Wings and tail of a toy parrot end in pairs of pointed feathers, set back to back on a beam; this is the right-hand one. Positions are across from the tall inner edge, out from the flat base, and down from the top end. Pins enter the top end at 3 and 9 mm across, both 3 mm out, and at 3 mm across, 9 mm out. Two more come through the inner edge 21 and 33 mm down, 9 mm out. Their shanks are 3.7 mm, with collars of up to 4.4 mm in the first 0.8 mm of the hole, and their 4.4 mm lips catch 5.1 mm deep. The wing should end about 100 mm below the shoulder, and this piece begins 60 mm below it. It swings at up to 600°/s and gets dropped. Needed: 90,000 a year.

Far out on a wing every gram must be swung, so this is a shell of ABS 1.2 mm thick, curved from the tall edge down to a thin one. It is 42 mm long, 18 mm wide and 12 mm high. The outer edge stops about 11 mm short of the tip, and that slant makes the point.

Only where pins enter is there more material. A block across the top end and a lug along the inner edge are about 5.1 mm thick, so the lips open right behind them, with notches in the shell where it would be in their way. The top block is cored out between its holes and the curved skin.

The holes lie in two directions across the mould's opening, so it has two slides. A further hole sits in a round scoop in the thin edge.

The part in build123d (millimetres):

```python
"""Right-hand tip feather. x runs across from the tall edge, y down from the top end, z out from the flat base."""

import math
from functools import cache
from build123d import *

P = 6  # hole pitch
GAP = 0.1  # every face stands this far inside its line of the grid
BEAM = P - 2 * GAP
HOLE, CBORE, CBORE_DEPTH = 3.8, 4.6, 0.9
LAND = P - CBORE_DEPTH  # where a pin's lip catches, from the mouth of the hole
WALL = 1.2
DRAFT, SLIDE_DRAFT = 1, 0.6
PANEL_CROWN = 4.5  # the flat top of the section ends here
PANEL_EDGE = 2  # height of the shell's thin edge
PANEL_SCOOP, PANEL_COLLAR = 6.6, 8.8
TIP = dict(wide=3, long=7, lug=4.5, rake=12)
X, Y, Z = Vector(1, 0, 0), Vector(0, 1, 0), Vector(0, 0, 1)
UP = (Align.CENTER, Align.CENTER, Align.MIN)
DOWN = (Align.CENTER, Align.CENTER, Align.MAX)
CUT = Mode.SUBTRACT


def frame(origin=(0, 0, 0), x=None, z=Z):
    """A place, by its origin and the directions of its x and z axes."""
    return Plane(origin, x_dir=x or (Y if abs(z.X) > 0.5 else X), z_dir=z).location


def lean(depth, angle=SLIDE_DRAFT):
    return depth * math.tan(math.radians(angle))


def brick(x, y, z):
    """A block between the two values of each coordinate."""
    (x0, x1), (y0, y1), (z0, z1) = sorted(x), sorted(y), sorted(z)
    return Solid.make_box(x1 - x0, y1 - y0, z1 - z0, Plane((x0, y0, z0)))


def drafted(place, wide, high, deep, radius=0.0, draft=DRAFT):
    """A block that stands on the place and narrows along its z."""
    with BuildPart() as block:
        with BuildSketch(Plane(place)):
            RectangleRounded(wide, high, radius) if radius else Rectangle(wide, high)
        extrude(amount=deep, taper=draft)
    return block.part


def peg(place, diameter, length, draft=0.0):
    """A round boss or hole that stands on the place and narrows along its z."""
    if draft:
        return Solid.make_cone(diameter / 2, diameter / 2 - lean(length, draft), length, Plane(place))
    return Solid.make_cylinder(diameter / 2, length, Plane(place))


@cache
def pin_hole(length=P, far_bore=True, bore=HOLE):
    """Runs down from its mouth at z = 0. The counterbores take a pin's collar and lip; with only one, the hole is drafted."""
    with BuildPart() as hole:
        if far_bore:
            Cylinder(bore / 2, length, align=DOWN)
            Cylinder(CBORE / 2, CBORE_DEPTH, align=DOWN)
            with Locations((0, 0, -length)):
                Cylinder(CBORE / 2, CBORE_DEPTH, align=UP)
        else:
            add(peg(frame(z=-Z), bore + 2 * lean(min(length, LAND)), length, SLIDE_DRAFT))
            add(peg(frame(z=-Z), CBORE, CBORE_DEPTH, DRAFT))
    return hole.part


def panel_section(wide, inset=0.0, floor=GAP):
    """The quarter-round section, or the room inside it. Its bow touches the flat crown and the last hole's round."""
    top, last, h = 2 * P - GAP, (wide - 0.5) * P, BEAM / 2
    run, rise = last - PANEL_CROWN, top - P / 2
    radius = (run ** 2 + rise ** 2 - h ** 2) / (2 * (rise - h))
    turn = math.degrees(math.asin(run / (radius - h)))
    left = GAP if not inset else -P
    with BuildSketch(Plane.XZ) as section:
        with BuildLine():
            bow = CenterArc((PANEL_CROWN, top - radius), radius - inset, 90, -turn)
            edge = CenterArc((last, P / 2), h - inset, 90 - turn, turn - 90)
            Polyline(edge @ 1, (last + h - inset, floor), (left, floor), (left, top - inset), bow @ 0)
        make_face()
    return section.sketch


def panel_holes(wide):
    return [((k + 0.5) * P, P / 2) for k in range(wide)] + [(P / 2, 1.5 * P)]


def panel_ends(long, rake):
    """Where the end blocks stand, and the way into the panel."""
    return [(0, 1)] if rake else [(0, 1), (long * P, -1)]


def panel_scoops(wide, long, rake):
    return [((wide - 0.5) * P, y + way * 1.5 * P) for y, way in panel_ends(long, rake)]


def panel_void(wide):
    """Cores out an end block between its holes and its bow."""
    return [(6.9, 6.6), (11.4, 6.6), (11.4, 8.6), (6.9, 10.4)] if wide == 3 else [(6.9, 6.6), (21.5, 6.6), (21.5, 7.4), (14, 9.5), (6.9, 10.6)]


def lip_relief(place):
    """A notch in the shell, open to the inside, for the lip of the pin that enters at the place."""
    with BuildPart() as notch:
        with BuildSketch(Plane(place).offset(-LAND)):
            with Locations((-P, 0)):
                SlotCenterToCenter(2 * P, CBORE)
        extrude(amount=-1)
    return notch.part


def panel(wide, long, lug, rake):
    length, width = long * P, wide * P
    outside = extrude(panel_section(wide), amount=length, dir=Y)
    end_holes = [frame((u, y, w), Z, -way * Y) for y, way in panel_ends(long, rake) for u, w in panel_holes(wide)]
    lug_holes = [frame((0, (lug + k) * P, 1.5 * P), Z, -X) for k in (-1, 0, 1)]
    with BuildPart() as shell:
        add(outside)
        extrude(panel_section(wide, WALL, -P), amount=length, dir=Y, mode=CUT)
        add(brick((0, width), (0, length), (0, PANEL_EDGE)), mode=CUT)
        for y, way in panel_ends(long, rake):  # end blocks
            with BuildSketch(Plane.YZ):
                Polygon((y, 0), (y + way * (LAND - lean(1.5 * P)), 0), (y + way * (LAND + lean(P / 2)), 2 * P), (y, 2 * P), align=None)
            add(extrude(amount=width, dir=X, mode=Mode.PRIVATE) & outside)
        with BuildSketch(Plane.YZ):  # the lug along the tall edge
            with Locations((lug * P, 1.5 * P)):
                SlotCenterToCenter(2 * P, BEAM)
                Trapezoid(2 * P + BEAM + 0.2, P / 2, 88, align=(Align.CENTER, Align.MAX), rotation=180)
        add(extrude(amount=P, mode=Mode.PRIVATE) & outside & drafted(frame((0, length / 2, 2 * P), X, -Z), 2 * (LAND + lean(P / 2)), length, 2 * P, draft=SLIDE_DRAFT))
        for x, y in panel_scoops(wide, long, rake):  # a hole through the thin edge, at the foot of a scoop
            add(peg(frame((x, y, 2 * P), X, -Z), PANEL_COLLAR, P + WALL, DRAFT) & outside)
            add(peg(frame((x, y, P - GAP), X, -Z), BEAM + 0.1, BEAM, DRAFT))
            add(peg(frame((x, y, 2 * P), X, -Z), PANEL_SCOOP, P + GAP, DRAFT), mode=CUT)
            with Locations((x, y, P)):
                add(pin_hole(), mode=CUT)
        with Locations(*end_holes, *lug_holes):
            add(pin_hole(P, False), mode=CUT)
        add([lip_relief(place) for place in end_holes + lug_holes], mode=CUT)
        for y, way in panel_ends(long, rake):
            with BuildSketch(Plane.XZ.offset(-y)) as void:
                Polygon(*panel_void(wide), align=None)
                fillet(void.vertices(), 0.3)
            extrude(amount=-way * (LAND - WALL), mode=CUT)
        with BuildSketch():  # plan: square ends, or a raked tip
            Polygon((0, GAP), (width + 1, GAP), (width + 1, length - GAP - rake), (P / 2, length - GAP), (0, length - GAP), align=None)
        extrude(amount=2 * P, mode=Mode.INTERSECT)
    return shell.part


result = panel(**TIP)
```
